A robot controller with a cabinet on top, about 240 kg together, stands on two parallel rails. Lengths are from the front edge of the front foot. Each rail rests on two welded feet, at 0 to 80 and 605 to 685 mm; two cross bars of 100 mm square tube are welded to its side, centred at 140 and 545 mm. The controller's lugs are held from above by M6 screws at 68 and 667 mm, and a fitter shouldn't have to hold nuts underneath. The machine's frame ends at 690 mm. Two rails per machine, 60 a year, indoors and painted.

With no nuts to hold, the rail's own wall has to carry the thread. That is why this is 100 x 100 x 6 mm S235 tube: six millimetres gives an M6 six full turns.

The 100 mm depth matches the cross bars, so the stand welds up level on both faces. It is far more than the load needs. Half the weight, 1.2 kN, at the middle of 605 mm gives 182 N m, under 3 MPa in this section.

The length is 685 mm, from the outer edge of one foot to the outer edge of the other. The rear thread is then 18 mm from the rail's end, and the end stays 5 mm inside the frame. Making it takes one saw setting and two tapped holes in the top face.

The model, in build123d:

```python
"""Stand rail. It runs along Z from its front end at z = 0; its top face, with the two threads, looks toward -Y."""

from build123d import *

STAND = 100
STAND_WALL = 6
STAND_Y = 2520
STAND_L = 685
CONTROLLER_Y = 2610
CONTROLLER = (725, 555, 930)
FROM_Y = Rot(90, 0, 0)
CUT = Mode.SUBTRACT


def spun(*points):
    """The outline (radius, z) revolved about Z."""
    with BuildPart() as solid:
        with BuildSketch(Plane.XZ):
            Polygon(*points, align=None)
        revolve(axis=Axis.Z)
    return solid.part


def sleeve(outer, inner, z0, z1):
    return spun((inner / 2, z0), (outer / 2, z0), (outer / 2, z1), (inner / 2, z1))


def cut(places, tool):
    if places:
        add([place * tool for place in places], mode=CUT)


def drill(places, d, depth, above=0):
    """Plain holes, down from each place."""
    cut(places, sleeve(d, 0, -depth, above))


def tube(size, wall, length):
    """Square tube along Z."""
    with BuildPart() as bar:
        with BuildSketch():
            RectangleRounded(size, size, 2 * wall)
            RectangleRounded(size - 2 * wall, size - 2 * wall, wall, mode=CUT)
        extrude(amount=length)
    return bar.part


LUGS_Y = (-22, CONTROLLER[1] + 22)

with BuildPart() as rail:
    add(tube(STAND, STAND_WALL, STAND_L))
    drill([Pos(0, -STAND / 2, CONTROLLER_Y - STAND_Y + y) * FROM_Y for y in LUGS_Y], 6, STAND_WALL)

result = rail.part
```
